Inside a robot's wrist, this gear turns a cross shaft that drives the tool. Datum: the plane of its tooth tips; "front" is where the pinion lies.

- Pinion: Ø18, two starts, right-hand, 7 mm pitch, teeth 3 mm deep; axis 6.3 in front and 21 mm beside the gear's axis; threaded from 20 to 40 mm out. Reduction 14:1.
- Cross shaft: Ø20, with a 6 × 6 × 20 key sunk 3.5 mm. Its bearing pack, with a shim, ends 28.5 in front. An M12 nut, 6 high, on a Ø24 × 4 washer holds the gear from behind.
- A neighbouring gear in front has a Ø42 bore, which the drive must pass.
- A second Ø18 pinion runs 9.7 in front.
- Room: Ø90; a cover 8.8 behind.
- Peak 17 N·m, both directions, in oil.
- Yearly need: 1,500.

The reduction and two starts give 28 teeth. They fill a band from Ø68 to Ø86, which lies within the pinion's threaded length and leaves 2 mm to the Ø90 room.

A Ø34 hub rises 28.5 mm from the tooth plane, through the neighbour's Ø42 bore, and stands on the bearing pack's shim. Grinding that shim sets the mesh. The hub passes the pinion's end with about 7 mm to spare.

The nut must vanish, as the cover is close. A Ø26 recess, 10.5 deep from the back, swallows washer and nut. The key's straight 14 mm carry 17 ÷ 0.01 = 1.7 kN at peak, or about 48 MPa on the 2.5 mm that stands in the hub.

The blank is turned and broached. Each tooth gap follows the room that the cylindrical pinion sweeps, so it is milled, not hobbed. The 16MnCr5 is case-hardened, ground in the bore, and lapped with its pinion for quiet contact.

CAD program (FreeCAD, mm):

```python
"""J6 ring gear."""

import math
import FreeCAD as App
import Part
from FreeCAD import Vector

Z = Vector(0, 0, 1)
SHIM = 1
TOOTH_PLAY = 0.03
STARTS, TEETH, OFFSET, HAND, TIP, INNER, OUTER = 2, 28, 21, 1, 9, 34, 43  # J6 hypoid
TOOTH_PITCH = 7
TOOTH_DEEP = 3
TOOTH_LAND = 2.1
TOOTH_FLANK = 22.5
TOOTH_CLEAR = 0.3
CROSS_SEAT, CROSS_KEY = 20, 6  # a shaft's end with a DIN 6885 key
CROSS_BEARING = (30, 47, 9)
CROSS_BEARING_Y = -45.5


def tan(degrees):
    return math.tan(math.radians(degrees))


def turned(profile):
    """A profile of (radius, z) corners, revolved about the z axis."""
    points = [Vector(r, 0, z) for r, z in profile]
    face = Part.Face(Part.makePolygon(points + points[:1]))
    return face.revolve(Vector(0, 0, 0), Z, 360)


def block(x0, x1, y0, y1, z0, z1):
    return Part.makeBox(x1 - x0, y1 - y0, z1 - z0, Vector(x0, y0, z0))


def patterned(solid, count):
    return [solid.rotated(Vector(0, 0, 0), Z, 360 * k / count) for k in range(count)]


def keyway(bore, key, z0, z1):
    """DIN 6885 keyway in a hub, toward +x."""
    return block(0, keyway_top(bore, key), -key / 2, key / 2, z0, z1)


def keyway_top(bore, key):
    return bore / 2 + {3: 1.4, 5: 2.3, 6: 2.8}[key]


def spline(points):
    curve = Part.BSplineCurve()
    curve.interpolate(Points=points, Parameters=[float(k) for k in range(len(points))])
    return curve.toShape()


def hypoid_gap():
    """One tooth gap of a hypoid ring: the room that the pinion's thread sweeps as both turn. The teeth's tips lie in z = 0."""
    tip, rise, travel = TIP + TOOTH_CLEAR, STARTS * TOOTH_PITCH / math.tau, TEETH * TOOTH_PITCH / math.tau

    def flank(radius, high, way):
        angles = []
        for k in range(-40, 41):
            aside = math.sqrt(tip ** 2 - (tip - high) ** 2) * k / 40
            y = OFFSET + aside
            x = math.sqrt(radius ** 2 - y ** 2)
            half = (TOOTH_LAND + TOOTH_PLAY) / 2 + (TIP - math.hypot(aside, tip - high)) * tan(TOOTH_FLANK)
            angles.append(way * (math.atan2(y, x) + (x - rise * math.atan2(aside, tip - high) + way * half) / travel))
        angle = HAND * way * max(angles)
        return Vector(radius * math.cos(angle), radius * math.sin(angle), high - TOOTH_DEEP)

    radii = [INNER - 0.5 + (OUTER - INNER + 1) * k / 4 for k in range(5)]
    wires = []
    for high in (0, 0.1, 0.3, 0.6, 1.1, 1.9, TOOTH_DEEP + 0.2):
        left, right = [flank(r, high, -1) for r in radii], [flank(r, high, 1) for r in radii[::-1]]
        wires.append(Part.Wire([
            spline(left),
            Part.makeLine(left[-1], right[0]),
            spline(right),
            Part.makeLine(right[-1], left[0]),
        ]))
    return Part.makeLoft(wires, True, True)


J6_RING_Y = -93


def ring_rim(back, floor):
    return [(OUTER, back), (OUTER, 0), (INNER, 0), (INNER, floor)]


CROSS_PACK_Y = CROSS_BEARING_Y - 2 * CROSS_BEARING[2]
J6_RING_HUB, J6_RING_TOP, J6_RING_NUT, J6_RING_BORE = 34, CROSS_PACK_Y - SHIM - J6_RING_Y, 3, CROSS_SEAT / 2
J6_RING_PROFILE = [(13, -7.5), *ring_rim(-7.5, -3.5), (J6_RING_HUB / 2, -3.5), (J6_RING_HUB / 2, J6_RING_TOP),
                   (J6_RING_BORE + 0.4, J6_RING_TOP), (J6_RING_BORE, J6_RING_TOP - 0.4),
                   (J6_RING_BORE, J6_RING_NUT), (13, J6_RING_NUT)]

part = turned(J6_RING_PROFILE)
part = part.cut(keyway(CROSS_SEAT, CROSS_KEY, -8, J6_RING_TOP)).removeSplitter()
part = part.cut(patterned(hypoid_gap(), TEETH))

result = part
Part.show(result)
```
